Inside a round robot mast, small cameras look out sideways through 15 mm windows. Each needs a bracket.

Datum: the mast's axis, level with the lens; x along the view, z up.
- Support: an upright sheet whose front face is at y 16.8, with M3 nuts behind it at x 5 and x -4, z 0. Screws go in from the front.
- Camera: 14 g, a 32 mm square board on four spacers that stand on the plane x 16.9, at y ±14, z ±14. M2 screws come from the lens side. The lens must point at the window's middle.
- The board's plug is on its back at y -14, 9 mm high; its cable leaves toward -x.
- Everything must stay within 37.5 mm of the axis, since the sheet is slid down the mast with cameras on.
- Knocks in transport and over thresholds; dry.
- 3,000 a year.

Two planes at right angles, one for the camera and one for the support, make a sheet part with a single bend. Laser and press brake need no moulding tool, and a change of camera costs little more than a new cutting file.

I take 2 mm steel. The camera weighs nothing to speak of, but the M2 screws thread straight into the plate, and 2 mm gives them five turns. That saves four loose nuts per camera.

The camera plate is about 34 mm square. A notch of 14 mm height in its edge at y -17 lets the plug and cable through. On the other side a tongue, 16 mm high, folds back along the support to x -9. The plate is cut back beside the tongue, so the bend doesn't tear into it. Two 3.4 mm holes, 9 mm apart, take the M3 screws and keep the bracket from turning.

The part in OpenSCAD (millimetres):

```openscad
// Camera bracket. Its origin is on the mast's axis, level with the lens.

$fn = 96;
eps = 0.01;

rail_y = 16.8;
camera_pitch = 28;
side_x = 16.9;
bracket_t = 2;
bracket_hole_xs = [5, -4];

t = bracket_t;
half = camera_pitch / 2;

function arc(centre, r, from, to, steps = $fn / 4) =
    [for (i = [0:steps])
        let (a = from + (to - from) * i / steps)
        centre + r * [cos(a), sin(a)]];

module rounded(size, r) {
    offset(r = r) square([size.x - 2 * r, size.y - 2 * r], center = true);
}

// The plate's outline, with y along x and z along y.
module plate() {
    difference() {
        translate([(16.4 - 17) / 2, 0]) rounded([16.4 + 17, 34], 2);
        translate([11, -10]) square([16.4 - 11 + eps, 20]);
        translate([-17, 0]) rounded([16, 14], 3);  // for the camera's plug
        for (y = [-half, half], z = [-half, half])
            translate([y, z]) circle(r = 1);
    }
}

// The section of a sheet of thickness t, bent to an inside radius of t.
module folded() {
    bend = [side_x - 2 * t, rail_y - 2 * t];
    polygon(concat(
        [[side_x, 10]],
        arc(bend, 2 * t, 0, 90),
        [[-9, rail_y], [-9, rail_y - t]],
        arc(bend, t, 90, 0),
        [[side_x - t, 10]]
    ));
}

difference() {
    union() {
        translate([side_x - t, 0, 0])
            rotate([90, 0, 90])
                linear_extrude(height = t) plate();
        linear_extrude(height = 16, center = true) folded();
    }
    for (x = bracket_hole_xs)
        translate([x, rail_y, 0])
            rotate([90, 0, 0])
                cylinder(r = 1.7, h = 2 * t + 2 * eps, center = true);
}
```
